Nine bronze slippers run on a tilted ring in a piston pump. On the suction stroke they would lift off, so one plate must hold them all down while it turns with them. Datum: the centre of the ball that pushes the plate.

- Ball: radius 18.2 mm, pushing toward the slippers with 290 N. The plate rocks on it by 17° each way.
- Slippers: necks 12.4 mm across, rims 17 mm, the rims' backs 6.5 mm from the datum.
- In the plate's plane the slippers run on an oval, 26 mm from the axis at its narrowest and 27.2 at its widest.
- The hollow around it is 77 mm across.
- Up to 3,600 rpm, in oil.
- 6,000 a year.

The slippers wander on an oval, so each hole must leave them room and still catch the rim. I set the holes on a radius of 26.6, midway, which limits the wander to about 0.6 mm. A 14.8 hole gives the neck 1.2 mm all round, and the 17 mm rim still overlaps by 0.5 mm on its narrow side.

The middle is a spherical seat of the ball's radius, so the plate rocks without shifting. At 2.5 mm thick and 74.5 across, it clears the hollow and leaves 3.4 mm between holes. The thinnest web is 1.4 mm, between a hole and the seat's back edge.

It is blanked from C45, and the seat is turned afterwards, so the press never cuts that thin web. Then it is hardened to 50 HRC, because ball and rims rub on it, and the seat and both faces are ground.

The part in CadQuery (millimetres):

```python
"""Shoe retainer."""

import cadquery as cq

PISTONS = 9
PIVOT_R = 18.2
SHOE_FACE = 9
SHOE_T = 2.5
RETAINER_D, RETAINER_T, RETAINER_HOLE, RETAINER_R = 74.5, 2.5, 14.8, 26.6
RETAINER_Z = SHOE_FACE - SHOE_T - RETAINER_T

plate = (
    cq.Workplane("XY", origin=(0, 0, RETAINER_Z))
    .circle(RETAINER_D / 2)
    .polarArray(RETAINER_R, 0, 360, PISTONS)
    .circle(RETAINER_HOLE / 2)
    .extrude(RETAINER_T)
    .cut(cq.Workplane("XY").sphere(PIVOT_R))
)

result = plate
```
